A therapy glove bends and straightens stiff fingers from behind. This part closes the palm side of each fingertip, so that the tip follows the glove's back in both directions.

- Datum: middle of the finger panel's end edge, on its underside; x runs toward the hand.
- The panel is 2 mm stretch cloth, 31 mm wide at x = 15 with 15 mm corner radii, narrowing to 29 mm at x = 55. The part joins it along both sides and round the end, within its edge.
- Takes a fingertip up to 20 mm wide and 15 mm deep, and leaves the middle joint free, which lies beyond x = 60.
- The fingertip presses on it with about 2 N.
- Worn on sweaty skin for two half-hour sessions a day; no hard edge may touch the finger.
- 80,000 a year.

A fingertip curves two ways, and a flat piece sewn round the end would pucker under the pad. I therefore shape 2 mm faced neoprene over a last.

The pocket is 42 mm long, so it holds the tip and stops well short of the middle joint. Its outside grows to about 31 mm wide and to 18.5 mm deep at the mouth. Inside, the mouth is 25 mm wide and 16.5 mm deep, and an oval finger of 20 × 15 mm fits that half-ellipse.

The rim lies flat in the panel's plane. It follows the panel's outline just inside the edge, so one seam can catch both layers. Two newtons are nothing for this cloth; softness and fit decide the piece.

CAD program (CadQuery, mm):

```python
"""Finger pocket, drawn palm side up: its rim at z = 0 meets the panel's underside, and z points away from the panel."""

import math
import cadquery as cq

CLOTH = 2
FINGER_POCKET = [(2, 7.2, 5), (7, 12.6, 11), (16, 15.2, 16), (28, 15, 18), (42, 14.5, 18.5)]
PLAY = 0.1


def stall_line(points, inset):
    """A stall's plan or profile from its point on, that far under the outside."""
    points = [cq.Vector(0, 0, 0), *(cq.Vector(x, y, 0) for x, y in points)]
    line = cq.Edge.makeSpline(points, tangents=[cq.Vector(0, 1, 0), (points[-1] - points[-2]).normalized()], scale=False)
    return [line.positionAt(k / 200) + line.tangentAt(k / 200).cross(cq.Vector(0, 0, 1)) * inset for k in range(201)]


def stall_body(rows, full=2, inset=0):
    """The outside, or with an inset the last: round all about the seam's middle line, and run on past the last row."""
    rows = [*rows, tuple(2 * b - a for a, b in zip(*rows[-2:]))]
    lines = [stall_line([(row[0], row[k]) for row in rows], inset) for k in (1, 2)]

    def section(x):
        half, high = (next(a.y + (b.y - a.y) * (x - a.x) / (b.x - a.x) for a, b in zip(line, line[1:]) if b.x >= x) for line in lines)
        turns = [(math.sin(k * math.pi / 12), -math.cos(k * math.pi / 12)) for k in range(24)]
        points = []
        for y, z in turns:
            reach = (abs(y) ** full + abs(z) ** full) ** (1 / full)
            points.append(cq.Vector(x, half * y / reach, high * z / reach))
        return cq.Wire.assembleEdges([cq.Edge.makeSpline(points, periodic=True, parameters=list(range(25)))])

    sections = [section(inset + PLAY / 2 + (rows[-1][0] - 2 * CLOTH) * (k / 18) ** 2) for k in range(19)]
    return cq.Workplane(obj=cq.Solid.makeLoft(sections))


rows = FINGER_POCKET
length = FINGER_POCKET[-1][0]
full = 2

result = (
    stall_body(rows, full)
    .cut(stall_body(rows, full, CLOTH))
    .intersect(cq.Workplane("XY", origin=(length - 50, 0, 0)).box(100, 100, 50, centered=(True, True, False)))
)
```
